- Joins a robot's elbow joint to its forearm and turns the load path through 90°. Six thin wires pass inside.
- Datum: the point where the elbow axis and the forearm axis cross at right angles.
- Elbow face: square to the elbow axis, 47 mm from the datum, 88 mm across. The mating flange has a 62 mm recess, 1.6 mm deep. Ten M4 screws on a 74 mm circle reach 7.2 mm into this part.
- Forearm face: square to the forearm axis, 52.5 mm from the datum, 75 mm across. Recess 52 mm, 1.6 mm deep. Ten M3 screws on a 63 mm circle reach 6.5 mm in.
- On both faces the screws stand 360/11 degrees apart. The eleventh place, on the outside of the bend, takes a radial M2.5 screw 2.7 mm below the face, with a 7 mm head.
- Peak torque 70 N m about the elbow axis.
- Indoors, dust and splashes.
- 1,500 a year.

Two square faces of different size must be joined by a hollow curve. Straight slides can't draw such a cavity, so the bend is gravity die cast in A356 round a sand core. Both faces are then milled and tapped.

The skin is a run of circles that shrink from 88 to 75 mm, with a 4.5 mm wall. At the forearm end 70 N m bends a 75/66 mm tube: 70,000 / 16,600 = 4 MPa. Strength therefore doesn't set the wall.

The core stops short of each face and leaves an 11 mm flange. The M4 threads are 8.5 mm deep with 1.4 mm of drill run-out, so 1.1 mm of metal stays under their full width. The point of a 3.3 mm drill takes 1.0 mm of that, and a sand core can shift by more than the 0.1 mm left, so some holes may break into the cavity. The threads still hold, as the screws reach only 7.2 mm, but burrs and chips must be cleared out before the wires go in. Openings of 54 and 44 mm through the flanges let the core out and the wires through.

Spigots 1.5 mm high, 0.04 mm under the recesses in diameter, centre both neighbours. Each radial screw gets a flat seat, sunk into the flange's side.

The part in build123d (millimetres):

```python
"""Elbow bend."""

import math
from dataclasses import dataclass
from typing import NamedTuple
from build123d import *

ELBOW_OFFSET = 110.5
PLAY = 0.02  # off the radius of a spigot
DOWEL_SLOT = 1  # a second locating hole is so much longer toward the first
PITCH = {2: 0.4, 2.5: 0.45, 3: 0.5, 4: 0.7, 6: 1, 8: 0.5}  # M8 x 0.5 is a fine thread, not used here
UNDER_REAMER = {"reamed": 1, "seat": 0.5}


@dataclass(frozen=True)
class Kit:
    """Shaft bearings, brake, encoder and board: one set for the arm's joints, one for the wrist's"""
    name: str
    bearing: str
    journal: float
    bearing_r: float
    bearing_w: float
    inner_ring: float
    seal_r: float
    tube: float  # wire tube, outside
    tube_seal: float
    pin_at: float  # brake pin, from the axis
    spacer_at: float
    board: float
    disc: tuple  # the brake's disc spring: outside, bore, thickness, free height, newtons when three quarters flat
    washer: tuple  # the bearings' wave washer: thickness, newtons as fitted; the gear's thrust at peak torque is 107 N at most, 51 in the wrist
    grommet: tuple  # its bore, and the hole that it sits in

    nose = property(lambda k: k.journal - 1)  # of the shaft, under cam and cam hub
    cam_screws = property(lambda k: k.tube_seal + 3)
    nut = property(lambda k: k.journal - 0.5)  # thread on the shaft's tail, pitch 1
    sleeve = property(lambda k: k.journal + 1)  # of the brake hub
    lining = property(lambda k: k.sleeve + 3)  # outside of the brake's friction rings
    land = property(lambda k: k.tube - 0.5)  # the wire tube's rear end
    motor_disc = property(lambda k: k.journal + 5)
    output_disc = property(lambda k: k.tube + 4)
    reader = property(lambda k: k.journal + 6.5)


ARM_KIT = Kit("Arm", "6804", journal=10, bearing_r=16, bearing_w=7, inner_ring=11.9, seal_r=15, tube=7, tube_seal=10, pin_at=25, spacer_at=28.5, board=39.5,
              disc=(34.6, 22.4, 0.5, 1.2, 118), washer=(0.5, 140), grommet=(2.5, 4.5))
WRIST_KIT = Kit("Wrist", "6802", journal=7.5, bearing_r=12, bearing_w=5, inner_ring=8.95, seal_r=12, tube=5, tube_seal=7, pin_at=21.5, spacer_at=23.5, board=33,
                disc=(27.7, 17.3, 0.3, 1.35, 37), washer=(0.3, 80), grommet=(2, 3.5))


@dataclass(frozen=True)
class Module:
    name: str
    kit: Kit
    barrel: float
    neck: float  # output end and branch
    branch: float  # to the branch's face
    out: float  # to the output face
    mouth: float  # to the housing's output end
    rim: float  # to the slanted rim, on the axis
    top: float  # to the cap's top
    screw: int  # coupling screws
    lip: float  # keyhole rim of a flange
    hub_length: float  # output flange
    gear: int  # strain wave size
    spline: float  # circular spline, outside
    spline_w: float
    spline_pitch: float
    race: float  # crossed roller bearing, outside
    race_w: float
    brim: float
    bolts: int  # screws in each of the gear's two circles
    stator: float  # frameless motor
    stack: float
    overhang: float
    air_gap: float
    rotor_seat: float
    motor: str
    amps: float
    rated: int  # the lesser of the gear's limit for average torque and the motor's at 70% efficiency
    peak: int  # the gear's repeated peak
    speed: int
    shim: float  # on the brake's disc spring, chosen on a torque gauge: 110, 76 or 36 N let it slip at 95, 65 or 25 N m on the joint
    posts: float  # circle of the cap's screws
    cap_screws: int

    flange = property(lambda s: s.neck - COVER)
    keyholes = property(lambda s: s.flange - s.screw - 1.5)
    hub = property(lambda s: s.keyholes - HEAD_PASS[s.screw] / 2 - 0.1)
    band = property(lambda s: s.lip + WASHERS[s.screw][1] + SPANNER_LANE[s.screw])  # from a coupling's face to the far side of the spanner's lane
    pilot = property(lambda s: s.spline_pitch + 4)
    teeth = property(lambda s: round(s.gear * 1.27, 1))
    race_pitch = property(lambda s: s.race - 3)
    brim_bore = property(lambda s: s.race - 7.5)
    race_split = property(lambda s: (s.spline_pitch + s.race_pitch) / 2)
    sleeve = property(lambda s: s.stator - 1.3)  # bore behind the stator
    carrier = property(lambda s: s.barrel - 4)
    z_spline = property(lambda s: s.hub_length - s.out)
    z_race = property(lambda s: s.z_spline + s.spline_w + 1)
    z_brim = property(lambda s: s.z_race + s.race_w)
    z_shoulder = property(lambda s: s.z_brim + s.brim + FRONT_PLATE)
    z_stack = property(lambda s: s.z_shoulder + 2 + s.overhang)
    z_carrier = property(lambda s: s.top - REAR_ROOM)  # the carrier's rear face
    z_deck = property(lambda s: s.z_carrier - CARRIER)


MEDIUM = Module("Medium", ARM_KIT, barrel=45, neck=44, branch=52.5, out=63.5, mouth=52.5, rim=36, top=65, screw=4, lip=4, hub_length=9.5,
                gear=17, spline=30, spline_w=6.5, spline_pitch=27, race=40, race_w=16, brim=3, bolts=12,
                stator=30, stack=10, overhang=4.5, air_gap=21.5, rotor_seat=16.5, motor="0.5 N m, 4000 rpm", amps=5.5, rated=35, peak=70, speed=178,
                shim=0.2, posts=37.5, cap_screws=3)
SMALL = Module("Small", WRIST_KIT, barrel=38.5, neck=37.5, branch=49.5, out=53, mouth=44, rim=31, top=60, screw=3, lip=3, hub_length=8,
               gear=14, spline=25, spline_w=6, spline_pitch=22, race=35, race_w=13.5, brim=2.5, bolts=8,
               stator=25, stack=8, overhang=4, air_gap=17.5, rotor_seat=13, motor="0.25 N m, 5000 rpm", amps=3.4, rated=14, peak=36, speed=237,
               shim=0.3, posts=31, cap_screws=3)
COUPLING_SCREWS = 10
SCREW_STEP = 360 / (COUPLING_SCREWS + 1)  # the position screw takes the eleventh place
WASHERS = {3: (7, 0.5), 4: (9, 0.8)}  # hard, and captive under each head: across, thick
HEAD_PASS = {3: 7.4, 4: 9.4}
SPANNER_LANE = {3: 4.5, 4: 5}  # an open spanner of 5.5 or 7, and 1 to spare
SPIGOT = 1.5
KEY_DEPTH = 2.7
KEY_SEAT = 1.6
COVER = 1.5
FRONT_PLATE = 4
REAR_ROOM = 46
CARRIER = 8
DECK = 11
ELBOW_FACE, ELBOW_REACH, ELBOW_WALL = ELBOW_OFFSET - MEDIUM.out, 52.5, 4.5


def polar(r, angle, *z):
    return (r * math.cos(math.radians(angle)), r * math.sin(math.radians(angle)), *z)


def section(*corners):
    """An outline in the xz plane through (r, z) corners; a third number chamfers the corner, or rounds it if negative."""
    with BuildSketch() as outline:
        Polygon(*[c[:2] for c in corners], align=None)
        for r, z, size in (c for c in corners if len(c) > 2):
            corner = outline.vertices().sort_by_distance((r, z, 0))[0]
            chamfer(corner, size) if size > 0 else fillet(corner, -size)
    return Plane.XZ * outline.face()


class Holes(NamedTuple):
    """Like holes in one face. kind: drilled, tapped, reamed, seat (reamed, with a flat floor), flat (a counterbore), sunk (a countersink of that diameter)
    or slot (for a dowel, along the face's y)."""
    name: str
    face: Plane
    spots: list
    d: float
    depth: float
    kind: str = "drilled"
    through: bool = False


STANDING, HANGING = (Align.CENTER, Align.CENTER, Align.MIN), (Align.CENTER, Align.CENTER, Align.MAX)


def drill(patterns):
    """Cuts patterns of holes into the part being built."""
    for h in patterns:
        with Locations(*[h.face.location * Pos(*spot) for spot in h.spots]):
            if h.kind == "sunk":
                Cone(h.d / 2 - h.depth, h.d / 2, h.depth, align=HANGING, mode=Mode.SUBTRACT)
                continue
            if h.kind == "slot":
                Box(h.d + PLAY, DOWEL_SLOT, h.depth, align=HANGING, mode=Mode.SUBTRACT)
                with GridLocations(0, DOWEL_SLOT, 1, 2):
                    Cylinder((h.d + PLAY) / 2, h.depth, align=HANGING, mode=Mode.SUBTRACT)
                continue
            Cylinder(h.d / 2, h.depth, align=HANGING, mode=Mode.SUBTRACT)
            if h.kind == "tapped" and not h.through:
                Cylinder((h.d - PITCH[h.d]) / 2, h.depth + 2 * PITCH[h.d], align=HANGING, mode=Mode.SUBTRACT)
            if h.kind in UNDER_REAMER and not h.through:
                Cylinder(h.d / 2 - 0.1, h.depth + UNDER_REAMER[h.kind], align=HANGING, mode=Mode.SUBTRACT)


def screw_angles():
    return [(k + 1) * SCREW_STEP for k in range(COUPLING_SCREWS)]


def key_face(face, r):
    """Where the position screw enters, at the radius r."""
    return Plane(face.from_local_coords((r, 0, -KEY_DEPTH)), x_dir=face.z_dir, z_dir=face.x_dir)


def coupling_holes(s, face, through=0):
    """The screw side of a coupling: ten standing screws and the radial position screw."""
    return [Holes("coupling screws", face, [polar(s.keyholes, a) for a in screw_angles()], s.screw, through or s.screw + 4.5, "tapped", bool(through)),
            Holes("position screw seat", key_face(face, s.neck + 1), [(0, 0)], 7.2, 1 + COVER + KEY_SEAT, "flat"),
            Holes("position screw", key_face(face, s.flange - KEY_SEAT), [(0, 0)], 2.5, 5.8, "tapped")]


def spigot_section(s, z):
    return section((0, z - 1), (s.pilot - PLAY, z - 1), (s.pilot - PLAY, z + SPIGOT, 0.3), (0, z + SPIGOT))


def elbow_faces():
    """Toward the elbow joint, and toward the forearm."""
    return Plane((0, 0, ELBOW_FACE), x_dir=(-1, 0, 0), z_dir=(0, 0, 1)), Plane((ELBOW_REACH, 0, 0), x_dir=(0, 0, -1), z_dir=(1, 0, 0))


def elbow_loft(wall=0.0, steps=10):
    """Circles between the bend's tight inner curve and its full outer one; both ends stop short of the faces."""
    big, small, z0, x1 = MEDIUM.neck, SMALL.neck, ELBOW_FACE - 2, ELBOW_REACH - 2
    with BuildPart() as bend:
        for k in range(steps + 1):
            c, n = 1 - math.cos(k * math.pi / 2 / steps), math.sin(k * math.pi / 2 / steps)
            inside, outside = Vector(big + (x1 - big) * c, 0, z0 - (z0 - small) * n), Vector((x1 + big) * c - big, 0, z0 - (z0 + small) * n)
            with BuildSketch(Plane((inside + outside) / 2, x_dir=inside - outside, z_dir=(inside - outside).cross(Vector(0, 1, 0)))):
                Circle((inside - outside).length / 2 - wall)
        loft()
    return bend.part


def elbow_skin(stock=0.0):
    bend = elbow_loft()
    with BuildPart() as skin:
        add(bend)
        for s, face in zip((MEDIUM, SMALL), elbow_faces()):
            with Locations(face.offset(-2).location * Rot(0, 0, 180)):
                Cylinder(s.neck, 2 + stock, align=STANDING)
    return skin.part


def elbow_room(past=SPIGOT):
    """The sand core's shape: it leaves a flange at each face"""
    bend = elbow_loft(ELBOW_WALL)
    with BuildPart() as room:
        add(bend)
        for face in elbow_faces():
            split(bisect_by=face.offset(-DECK), keep=Keep.BOTTOM)
        for s, face in zip((MEDIUM, SMALL), elbow_faces()):
            with Locations(face.offset(past).location):
                Cylinder(s.pilot - 4, past + DECK + 1, align=HANGING)
    return room.part


def elbow_holes():
    return [*coupling_holes(MEDIUM, elbow_faces()[0]), *coupling_holes(SMALL, elbow_faces()[1])]


skin, room = elbow_skin(), elbow_room()
with BuildPart() as elbow:
    add(skin)
    for s, face in zip((MEDIUM, SMALL), elbow_faces()):
        revolve(face.location * spigot_section(s, 0), Axis(face.origin, face.z_dir))
    add(room, mode=Mode.SUBTRACT)
    drill(elbow_holes())

result = elbow.part
```
